A micro servo has to hang under the floor of a camera mount, with its shaft pointing to the rear, and this part holds it. Datum: the middle of the joint line on the floor's underside.

- The floor is 1.5 mm thick, with two slots of 8 x 1.6 mm along the joint line at x = ±17. Each has a 3.2 mm round hole through its middle, which lets an M3 x 6 screw through from above.
- Servo: body 22 x 11 mm, ear holes for M2 28 mm apart, shaft 6 mm from the body's middle. The shaft is at x = 5, 11 mm below the floor.
- The servo's push rod pulls or pushes with up to 23 N, at up to 35° from upright, 13 mm behind the part's mid-plane.
- A camera swings underneath: nothing may reach more than 21 mm below the floor.
- 1,000 a year, with little money for tooling.

A flat plate standing on edge is enough, if it can be screwed to the floor through its own edge. I rout it from 1.5 mm 7075-T6, which needs no die.

Two tabs, 6.8 mm wide and 1.2 mm long, enter the floor slots. They end 0.3 mm below the floor's top face, so the screws pull the shoulder tight. Each tab is split by a 3.2 mm slot for its screw, and a pocket behind a 2.7 mm web holds a thin M3 nut by its flats.

The rod tips the plate with at most 23 × 13 = 300 N·mm. Two screws drawn to 500 N each resist 2 × 500 × 0.75 = 750 N·mm before the plate tips over the edge of its shoulder. The opposite edge starts to open at a third of that, 2 × 500 × 1.5 / 6 = 250 N·mm, so the full 23 N may open it by a hair, but the joint holds.

The servo window is 22.3 x 11.3 mm, 0.3 mm over the body. The plate ends 18.5 mm below the floor, which leaves a strip of 1.85 mm under the window. The lower corners are rounded at 11 mm.

CAD program (CadQuery, mm):

```python
"""Servo plate. x runs along the joint line, y points up from the floor's underside, and z to the front; z = 0 is the rear face, 0.75 behind the joint line.
TOP_Z and the second figure of ROLL_SHAFT are heights above a zero 99 below the floor's underside."""

import cadquery as cq

M2_CLEAR = 2.2
M3_CLEAR = 3.2
LEAD_IN = 0.3
SHEET = 1.5
CORNER_R = 1
PLATE_CORNER_R = 4
TAB_W = 6.8  # its corners stand 0.08 from the round ends of the mortise
TAB_L = 1.2  # ends 0.3 under the screw's head, so that the screw draws the shoulder home
NUT_WEB = 2.7  # from the shoulder to the nut; these screws are drawn to 0.3 N m, or 500 N, and the hooks bear 1200 N
NUT_POCKET = (5.6, 2.4)  # across the nut's flats, along the screw
POCKET_R = 0.6
SCREW_SLOT = 6
TOP_Z = 99
SERVO_L = 22
SERVO_W = 11
SERVO_PLAY = 0.3
SHAFT_OFFSET = 6
SERVO_HOLES = 28
SERVO_PLATE_W = (46, 39)  # top, bottom
SERVO_PLATE_H = 18.5
SERVO_PLATE_R = 11
SERVO_PLATE_SIDE = 4
SERVO_TABS = 34
ROLL_SHAFT = (5, 88)  # x, z
SERVO_PLATE_JOINTS = [(side * SERVO_TABS / 2, 0, 0) for side in (1, -1)]


def rounded_block(width, height, radius, x, y):
    """A block as thick as the sheet, centred on (x, y), with rounded corners."""
    return (
        cq.Workplane("XY")
        .center(x, y)
        .rect(width, height)
        .extrude(SHEET)
        .edges("|Z")
        .fillet(radius)
    )


def tab():
    """A tab on a shoulder that lies along x, with lead-ins at its tip."""
    return (
        cq.Workplane("XY")
        .box(TAB_W, TAB_L, SHEET, centered=(True, False, False))
        .edges("|Z")
        .edges(">Y")
        .chamfer(LEAD_IN)
    )


def screw_slot():
    """The slot that splits a tab."""
    length = SCREW_SLOT + TAB_L + 1
    return rounded_block(M3_CLEAR, length, CORNER_R, 0, TAB_L + 1 - length / 2)


def nut_pocket():
    """Crosses the screw slot and holds a nut by its flats; and the reliefs at the tab's roots, which go into the shoulder and leave the flanks whole."""
    pocket = rounded_block(*NUT_POCKET, POCKET_R, 0, -NUT_WEB - NUT_POCKET[1] / 2)
    nut_reliefs = (  # the reliefs lie beside the nut, and leave it its whole seat
        cq.Workplane("XY")
        .center(0, -NUT_WEB - POCKET_R)
        .slot2D(NUT_POCKET[0] + POCKET_R, 2 * POCKET_R)
        .extrude(SHEET)
    )
    root_reliefs = (
        cq.Workplane("XY")
        .pushPoints([(side * (TAB_W / 2 + POCKET_R), TAB_L / 2) for side in (1, -1)])
        .slot2D(TAB_L + 2 * POCKET_R, 2 * POCKET_R, 90)
        .extrude(SHEET)
    )
    return pocket.union(nut_reliefs).union(root_reliefs)


def servo_window(x, y):
    """Window and ear holes of a servo whose shaft is at (x, y)."""
    window = rounded_block(SERVO_L + SERVO_PLAY, SERVO_W + SERVO_PLAY, CORNER_R, x - SHAFT_OFFSET, y)
    holes = (
        cq.Workplane("XY")
        .center(x - SHAFT_OFFSET, y)
        .pushPoints([(-SERVO_HOLES / 2, 0), (SERVO_HOLES / 2, 0)])
        .circle(M2_CLEAR / 2)
        .extrude(SHEET)
    )
    return window.union(holes)


top, bottom = SERVO_PLATE_W[0] / 2, SERVO_PLATE_W[1] / 2

plate = (
    cq.Workplane("XY")
    .polyline([
        (top, 0),
        (-top, 0),
        (-top, -SERVO_PLATE_SIDE),
        (-bottom, -SERVO_PLATE_H),
        (bottom, -SERVO_PLATE_H),
        (top, -SERVO_PLATE_SIDE),
    ])
    .close()
    .extrude(SHEET)
    .edges("|Z")
    .edges(">>Y[-2]")
    .fillet(PLATE_CORNER_R)
    .edges("|Z")
    .edges("<Y")
    .fillet(SERVO_PLATE_R)
)

for joint in SERVO_PLATE_JOINTS:
    plate = (
        plate.union(tab().translate(joint))
        .cut(screw_slot().translate(joint))
        .cut(nut_pocket().translate(joint))
    )

result = plate.cut(servo_window(ROLL_SHAFT[0], ROLL_SHAFT[1] - TOP_Z))
```
